A robot's top is closed by a front, a middle and a rear cover. This is the middle one, which surrounds the pedestal and sheds rain over the joints. It stands in sun and rain all year. 150 a year for five years, with little money for tools.

Datum: top face of the end covers, middle of the robot, x forward.
- End covers finish at x = 159 and -187; overlap them by at least 5 mm. Their tops reach y = ±177, then slope at 45° to skirts that start at y = ±198 and flare by 3°.
- Hold-down bars stand 1.35 mm above datum, from x = 150 to 163 and from -191 to -178.
- Pedestal: 286 mm long, 317 mm wide, with square corners, centred at x = -22.
- M4 nuts under faces sloped at 45°: x = -146, -14 and 118, at y = ±186.2, 13.4 mm below datum.
- Tyres run 44 mm below datum, beyond y = ±184.

At 150 a year, a part 360 mm long and 407 wide doesn't earn an injection tool. It is vacuum formed from ASA, which stands sunlight, then trimmed, routed and drilled. The 3° draft and, along the sides, outer radii of 6 mm or more let it leave the mould. The bends where the ends step up are drawn sharp; the mould must round them to 3 mm.

Each end steps up by 4.5 mm into a rib 18 mm wide. With a 3 mm wall, the rib's underside lies 1.5 mm above the end covers, just over the bars. It laps each cover by 7 mm, so rain runs off outside the joint.

The sides slope at 45° to meet the screws, then drop as a skirt to 37 mm. That leaves 7 mm over the tyres.

The opening is routed after forming, so it doesn't depend on how the sheet shrinks. It leaves about 1 mm along the pedestal's sides. The cover can shift by 0.5 mm on its screws, and a corner radius of 3.5 mm would clear the pedestal's square corners by only 0.1 mm. So the radius is 2 mm, which leaves 0.7 mm and takes a cutter of 4 mm at most. Six 5 mm holes give the M4 screws play for the formed part's tolerance.

CAD program (build123d, mm):

```python
"""Middle deck."""

import math
from collections import namedtuple
from build123d import *

Holes = namedtuple("Holes", "points normal d depth kind", defaults=["plain"])
BOTH = (-1, 1)


def sin(angle):
    return math.sin(math.radians(angle))


def cos(angle):
    return math.cos(math.radians(angle))


def tan(angle):
    return math.tan(math.radians(angle))


def grid_of(xs, ys, zs):
    return [(x, y, z) for x in xs for y in ys for z in zs]


def pair(half, middle=0):
    return middle - half, middle + half


CLEAR = {2.5: 2.9, 3: 3.4, 4: 4.5, 5: 5.5, 6: 6.6, 8: 9}  # ISO 273
SHEET = 3.04
FOAM_FITTED = 2
DECK_T = 3
DECK_X = 377
DECK_Y = 199
DECK_H = 37
DECK_SLOPE = 22
DECK_R = 6
DECK_DRAFT = 3
MID_DECK = (-194, 166)
RIB_W = 18
RIB_H = 4.5
DECK_SCREW_DOWN = 16
DECK_END_SCREWS = pair(75)
DECK_SIDE_SCREWS = {"front": [204], "middle": [-146, -14, 118], "rear": [-218]}
PED_X = -22
PED_HALF = 143
POST = 19.05
POST_Y = 144
PED_Y = POST_Y + POST / 2 + FOAM_FITTED + SHEET
DECK_OPENING = (pair(PED_HALF + 1.2, PED_X), pair(PED_Y + 1), 2)  # round the pedestal: x, y, corner radius


def block(x, y, z, mode=Mode.ADD):
    """A box between two values on each axis."""
    with Locations((sum(x) / 2, sum(y) / 2, sum(z) / 2)):
        Box(abs(x[1] - x[0]), abs(y[1] - y[0]), abs(z[1] - z[0]), mode=mode)


def outline(points, r=0, plane=Plane.XY):
    with BuildSketch(plane) as sketch:
        with BuildLine():
            Polyline(*points, close=True)
        make_face()
        if r:
            fillet(sketch.vertices(), r)
    return sketch.sketch


def prism(points, z0, z1, r=0, plane=Plane.XY, mode=Mode.ADD):
    extrude(outline(points, r, plane.offset(z0)), amount=z1 - z0, dir=plane.z_dir, mode=mode)


def oblong(x, y):
    return [(x[0], y[0]), (x[1], y[0]), (x[1], y[1]), (x[0], y[1])]


def window(x, y, r, z=(-20, 20), plane=Plane.XY):
    prism(oblong(x, y), *z, r, plane, Mode.SUBTRACT)


def seats(holes, lift=0):
    """A place at the mouth of each hole, with z out of it."""
    return [Plane(point, z_dir=holes.normal).location * Pos(0, 0, lift) for point in holes.points]


def middle_deck_body(grown, past=0):
    """The deck's section, which steps up into a rib at each end; the ribs lap over the end covers."""
    ramp = grown * tan(22.5)
    rows = [(MID_DECK[0] - past, RIB_H), (MID_DECK[0] + RIB_W + ramp, RIB_H), (MID_DECK[0] + RIB_W + RIB_H + ramp, 0),
            (MID_DECK[1] - RIB_W - RIB_H - ramp, 0), (MID_DECK[1] - RIB_W - ramp, RIB_H), (MID_DECK[1] + past, RIB_H)]
    with BuildPart() as body:
        for x, rise in rows:
            out = rise + grown
            top = DECK_Y - DECK_SLOPE + out * tan(22.5)
            low = DECK_Y - 1 + out + (2 * DECK_H - DECK_SLOPE) * tan(DECK_DRAFT)
            knee = (low - (2 * DECK_H + out + top) * tan(DECK_DRAFT)) / (1 - tan(DECK_DRAFT))
            half = [(low, -2 * DECK_H), (knee, out + top - knee), (top, out)]
            with BuildSketch(Plane.YZ.offset(x)) as section:
                Polygon(*half, *[(-y, z) for y, z in half[::-1]], align=None)
                fillet(section.vertices().sort_by(Axis.Y)[2:], DECK_R + out)
        loft(ruled=True)
    return body.part


def deck_screws(cover):
    """The holes in the slopes of one cover."""
    run = DECK_SCREW_DOWN * cos(45)
    sets = [Holes(grid_of(DECK_SIDE_SCREWS[cover], [s * (DECK_Y - DECK_SLOPE + run)], [-run]), (0, s * sin(45), cos(45)), CLEAR[4] + 0.5, DECK_T) for s in BOTH]
    if end := {"front": 1, "rear": -1}.get(cover):
        sets.append(Holes(grid_of([end * (DECK_X - DECK_SLOPE + run)], DECK_END_SCREWS, [-run]), (end * sin(45), 0, cos(45)), CLEAR[4] + 0.5, DECK_T))
    return sets


def deck_shell(outer, inner, span, cover):
    add(outer)
    block(span, pair(2 * DECK_Y), pair(DECK_H), Mode.INTERSECT)
    add(inner, mode=Mode.SUBTRACT)
    for holes in deck_screws(cover):
        with Locations(*seats(holes)):
            Cylinder(holes.d / 2, 4 * DECK_T, mode=Mode.SUBTRACT)


with BuildPart() as deck:
    deck_shell(middle_deck_body(0), middle_deck_body(-DECK_T, 1), MID_DECK, "middle")
    window(*DECK_OPENING)

result = deck.part
```
